Inside a robot's frame we need a shelf that carries the computer and also steadies the lower ends of a tall sensor hoop.

Datum: the frame's centre, with heights from the floor. Four 20 mm square posts stand at x ±100; their inner faces are at y ±85, and each has a 5.5 mm cross hole at height 480. The shelf's top is to be at 500. The hoop's clamps have flat inner faces, 43 wide and 30 high, centred at x ±183 and height 466.5 and leaning inward by 2.4° toward the top. Each has two M5 screw points 35 apart in y. People pushing and pulling the hoop load each clamp with 40 N sideways, or 230 N forward or back.

On top go a 0.9 kg computer at x −42, with M4 threads 100 × 100, and an 80 × 130 board at x 64, on six standoffs. Thirty a year.

One folded sheet can do both jobs, so I laser-cut 3 mm 5052 and bend it four times.

The tray part is 224 mm wide and exactly fills the 170 mm between the posts. Its front and rear edges turn down as 32 mm lips. They stiffen the shelf and lie flat on the posts, with M5 clinch nuts 20 mm below the top, in line with the cross holes.

From each side a wing 60 mm wide reaches out to the hoop, and its end is bent down to the leg's 2.4° lean, so it meets the clamp face without a shim. The width leaves 12.5 mm beyond each clamp screw. A forward pull twists the wing: 230 N × 32 mm = 7.4 N m, about 41 MPa.

The computer screws on from below through 4.5 mm holes. The nut holes in the lips are drilled after bending, so that bend scatter does not shift them.

The part in CadQuery (millimetres):

```python
"""Lower shelf. The frame's centre is at x = 0, y = 90, and z = 0 is the floor."""

import math
import cadquery as cq

SIDES = (-1, 1)  # left and right, as seen from the front
CLEAR = {2: 2.4, 2.5: 2.9, 3: 3.4, 4: 4.5, 5: 5.5, 6: 6.6, 8: 9}  # clearance holes
CLINCH_HOLE = {4: 5.4, 5: 6.4}
STANDOFF_HOLE = 4.2
MID_Y = 90  # the frame's centre and the hoop's middle plane
HEIGHT = 1800
LOOP_HALF = 163
LEAN = 2.4
CORE_U = 20
CLAMP_Z = (468, 868)
CLAMP_T = 32
CLAMP_H = 30
CLAMP_PITCH = 35
SHEET = 3
SHELF_Z = (500, 710)
SHELF_W = 224
SHELF_LIP = 32
SHELF_SCREW = 20
WING_W = 60
UPRIGHT = 20
UPRIGHT_X = 100
UPRIGHT_Y = 95
SHELF_HALF = UPRIGHT_Y - UPRIGHT / 2
CONTROL_AT = (64, 90)
CONTROL_BOARD = (80, 130)
BOARD_EDGE = 5
COMPUTER_AT = (-42, 90)
VESA = (100, 100)


def sin(degrees):
    return math.sin(math.radians(degrees))


def cos(degrees):
    return math.cos(math.radians(degrees))


def tan(degrees):
    return math.tan(math.radians(degrees))


def bent(workplane, top, end, lean=0):
    """The edge of a sheet with both ends bent down, from its top and the outer corner of its right end; the inner radius is one thickness."""
    r = 2 * SHEET
    x, y = end
    bend_y = top - r
    bend_x = x + ((y - bend_y) * sin(lean) - r) / cos(lean)
    outer = (bend_x + r * cos(lean), bend_y + r * sin(lean))
    inner = (bend_x + SHEET * cos(lean), bend_y + SHEET * sin(lean))
    end_x, end_y = x - SHEET * cos(lean), y - SHEET * sin(lean)
    return (
        workplane
        .moveTo(-x, y)
        .lineTo(-outer[0], outer[1])
        .tangentArcPoint((-bend_x, top), relative=False)
        .lineTo(bend_x, top)
        .tangentArcPoint(outer, relative=False)
        .lineTo(x, y)
        .lineTo(end_x, end_y)
        .lineTo(*inner)
        .tangentArcPoint((bend_x, top - SHEET), relative=False)
        .lineTo(-bend_x, top - SHEET)
        .tangentArcPoint((-inner[0], inner[1]), relative=False)
        .lineTo(-end_x, end_y)
        .close()
    )


def leg_x(z):
    return LOOP_HALF + (HEIGHT - z) * tan(LEAN)


def on_leg(z, u, up=0):
    """x and z of a point in the right leg."""
    return leg_x(z) - u * cos(LEAN) - up * sin(LEAN), z - u * sin(LEAN) + up * cos(LEAN)


TAB_U = CORE_U + CLAMP_T / 2


def wings(top, clamp_z):
    """Two wings of a shelf, whose ends are bent to lie along the legs and take the loop's clamps."""
    end = on_leg(clamp_z, TAB_U, math.copysign(CLAMP_H / 2, clamp_z - top))
    section = cq.Workplane("XZ", origin=(0, MID_Y + WING_W / 2, 0))
    body = bent(section, top, end, LEAN).extrude(WING_W)
    x, z = on_leg(clamp_z, TAB_U + SHEET)
    for side in SIDES:
        plane = cq.Plane(origin=(side * x, MID_Y, z), xDir=(0, 1, 0), normal=(side * cos(LEAN), 0, sin(LEAN)))
        screws = (
            cq.Workplane(plane)
            .workplane(offset=-SHEET - 1)
            .pushPoints([(k * CLAMP_PITCH / 2, 0) for k in SIDES])
            .circle(CLEAR[5] / 2)
            .extrude(2 * SHEET + 2)
        )
        body = body.cut(screws)
    return body


def shelf(top, lip):
    """A channel between the uprights."""
    section = cq.Workplane("YZ", origin=(-SHELF_W / 2, MID_Y, 0))
    return (
        bent(section, top, (SHELF_HALF, top - lip))
        .extrude(SHELF_W)
        .copyWorkplane(cq.Workplane("XZ"))
        .pushPoints([(side * UPRIGHT_X, top - SHELF_SCREW) for side in SIDES])
        .hole(CLINCH_HOLE[5])
    )


board_w, board_h = (side - 2 * BOARD_EDGE for side in CONTROL_BOARD)

result = (
    shelf(SHELF_Z[0], SHELF_LIP)
    .union(wings(SHELF_Z[0], CLAMP_Z[0]))
    # VESA 100
    .copyWorkplane(cq.Workplane("XY", origin=(*COMPUTER_AT, SHELF_Z[0])))
    .rarray(*VESA, 2, 2)
    .hole(CLEAR[4])
    # At the corners, and in the middle of the long edges.
    .copyWorkplane(cq.Workplane("XY", origin=(*CONTROL_AT, SHELF_Z[0])))
    .rarray(board_w, board_h / 2, 2, 3)
    .hole(STANDOFF_HOLE)
)
```
